A clear acrylic hood protects a camera on a robot's nose. Each side pane, 4 mm thick, has a foot bent outward, 150 mm long, which three M5 button screws hold to the sloping plate of the nose. Acrylic cracks under a screw head, so something must spread the load.

Measured from the pane's outer face: the bend ends at 5.2 mm, the foot's edge is at 32 mm, and the screws are at 20 mm. Along the foot, from its upper end, they are at 14, 75 and 136 mm.

Needs:
- press on the flat of the foot only, never on the bend;
- stand rain, hose water and sun;
- fit the left and the right foot alike;
- 80 a year.

Three washers would each still press on a small spot. One strip along the whole foot joins the screws and spreads their pull between them.

It is 150 long and 26 wide. It starts 6 mm from the pane, just clear of the bend, and ends flush with the foot's edge. The 5.5 holes are 14 mm from the inner edge and 12 from the outer. They lie evenly along the length, so the same piece, turned over, serves the other side.

I use 1.9 mm aluminium 5052, which doesn't rust if the coating chips at a screw. It is laser-cut, with 2 mm corners, and powder-coated.

CAD program (CadQuery, mm):

```python
"""Hood strip, as it lies on the left foot.

x runs outward from the robot's middle, and the pane's outer face is at x = 76.
y runs up the slope, and the foot's upper end is at y = -22.
The strip's underside, which lies on the foot, is at z = 0.
"""

import cadquery as cq

T_TRIM = 1.9
CLEAR = {3: 3.4, 4: 4.5, 5: 5.5, 6: 6.6, 8: 9, 10: 11, 12: 13.5, 16: 17.5}

HOOD_X = 76
HOOD_FOOT = (-22, -172)
HOOD_FEET = [(96, v) for v in (-36, -97, -158)]


def make_hood_strip():
    width = 108 - (HOOD_X + 6)
    length = HOOD_FOOT[0] - HOOD_FOOT[1]
    return (
        cq.Workplane("XY", origin=(HOOD_X + 6, HOOD_FOOT[1], 0))
        .box(width, length, T_TRIM, centered=False)
        .edges("|Z")
        .fillet(2)
        .faces(">Z")
        .workplane(origin=(0, 0, T_TRIM))
        .pushPoints(HOOD_FEET)
        .hole(CLEAR[5])
    )


result = make_hood_strip()
```
